A large thin bearing sits in one leg of a robot's lower arm, and something must keep its outer ring from walking out. The bearing is 200 x 250 x 24 mm and lies flush with the leg's machined face, which is 315 mm across. Its outer ring reaches in to 235 mm diameter; everything inside that turns with the crank.

Space is tight. A reducer carrier, 290 mm across, turns 4 mm in front of the leg's face. Outside 292 mm diameter the next metal is 12 mm away. The leg is cast aluminium.

Two reducers locate arm and crank along the axis, so the axial load is small: allow 2 kN. Once fitted, it's out of reach behind the reducer. 300 a year.

With only 4 mm in front of the leg, this has to be a flat ring: 2.5 mm DC01 sheet, cut by laser. It leaves 1.5 mm to the turning carrier.

The bore is 240 mm. It laps 5 mm over the bearing's outer ring all round, and stays 2.5 mm outside that ring's inner edge, so it can't rub on anything that turns.

Screw heads don't fit under the carrier, so they have to stand outside it. Ten M5 on a 304 mm circle do: an 8.5 mm head starts at 295.5 mm diameter, almost 3 mm clear of the carrier's rim, and its top is 7.5 mm off the leg, where 12 mm is free. The outside diameter of 314 mm then just fits the machined face.

Ten screws share 2 kN, so 200 N each, but the ring also pries on them. The bearing's edge pushes 27 mm inside the screw circle, and the ring levers on its own rim, 5 mm outside it. That adds 200 x 27 / 5 = 1,080 N, so each screw carries about 1.3 kN, which is still light work for M5 threads in cast aluminium. The same 5.4 N m at each screw, spread over the 95 mm from one to the next less the hole, bends the sheet to about 60 MPa; DC01 yields at 140 MPa or more. The ring is blackened.

The model, in build123d:

```python
"""Clamp ring."""

from collections import namedtuple
from build123d import *

CLEAR = {3: 3.4, 4: 4.5, 5: 5.5, 6: 6.6, 8: 9, 10: 11, 12: 13.5, 16: 17.5, 20: 22}
Ring = namedtuple("Ring", "bore od wide")
CLAMP_RING, CLAMP_RING_CIRCLE, CLAMP_RING_SCREWS = Ring(240, 314, 2.5), 304, 10  # holds the crank bearing's outer ring to its shoulder

with BuildPart() as clamp:
    with BuildSketch():
        Circle(CLAMP_RING.od / 2)
        Circle(CLAMP_RING.bore / 2, mode=Mode.SUBTRACT)
        with PolarLocations(CLAMP_RING_CIRCLE / 2, CLAMP_RING_SCREWS, 180 / CLAMP_RING_SCREWS):
            Circle(CLEAR[5] / 2, mode=Mode.SUBTRACT)
    extrude(amount=CLAMP_RING.wide)

result = clamp.part
```
